- Parks a glass thermometer upright against the side of a laboratory bath's housing
- Thermometer stem: 8 mm in diameter, pushed in and pulled out by hand along the wall
- Datum: axis of one M4 screw, which comes through the wall from inside
- The screw ends in a round boss that clamps this part to the wall. The boss is 19 mm across at its base and 4.5 mm high, with a flat top 10 mm across; the stem rests on that top
- The wall is flat around the screw, as far as the round bezel of a thermostat. The bezel is 60 mm across and 8 mm high, and its middle lies 37 mm behind the screw and 17 mm above it
- Load: finger force and the thermometer's weight, partly borne by the deck below
- Warm, damp air; wiped with 70% ethanol
- 300 pieces a year

The stem needs light spring pressure against the boss, so this is a strip of 304 sheet, 0.5 mm thick and 11 mm wide, laser-cut and folded. Stainless needs no coating, which the glass would rub off.

A flat back lies under the boss, with a 4.5 mm hole for the screw. Ahead of the boss the strip turns away from the wall, slants outwards past the boss's base, and ends in a straight finger parallel to the wall.

The boss's top stands 5 mm from the wall, counting the strip under it. The finger's inner face is at 12.5 mm. That leaves a gap of 7.5 mm, so an 8 mm stem springs the finger open by 0.5 mm and is held. The slant gives the finger a longer length to bend over. Bends have a 1 mm inside radius, twice the thickness.

The strip's open ends point back, towards the bezel. An upright stem can't come in that way: its near side runs 5 mm from the wall, and the bezel is 8 mm high. It is pushed down from above instead. At the finger's upper edge the boss has already sloped away by 0.7 mm, so the gap there is 8.2 mm and the stem's end enters freely. Held against the slant, the stem stands about 2 mm behind the screw's axis and clears the bezel by just over 1 mm.

The model, in OpenSCAD:

```openscad
// Clip.

$fn = 96;

T = 1;
CLEAR = 4.5;

CLIP_T = 0.5;
BEND = 1;      // inside radius of the bends
WIDTH = 11;
TOP = 7;       // y of the two open ends, which point level along the wall; z is up

// Bent strip: its outer face follows the points, the metal lies inside them,
// and both ends are cut off square at y = top.
module fold(points, t, width, radius, top) {
    r = radius + t;
    over = 2 * r;
    first = points[0];
    last = points[len(points) - 1];
    outline = concat(
        [[first[0], top + over]],
        points,
        [[last[0], top + over]]
    );

    linear_extrude(width, center = true)
        difference() {
            offset(r = r) offset(delta = -r) polygon(outline);
            offset(r = radius) offset(delta = -r) polygon(outline);
            translate([first[0] - 1, top])
                square([last[0] - first[0] + 2, over + 1]);
        }
}

// Round hole along x, to that depth on both sides of the YZ plane.
module bore(d, depth) {
    rotate([90, 0, 90])
        cylinder(d = d, h = 2 * depth, center = true);
}

difference() {
    fold([[-13, 0], [-4, -12], [0, -12]], CLIP_T, WIDTH, BEND, TOP);
    bore(CLEAR, T);
}
```
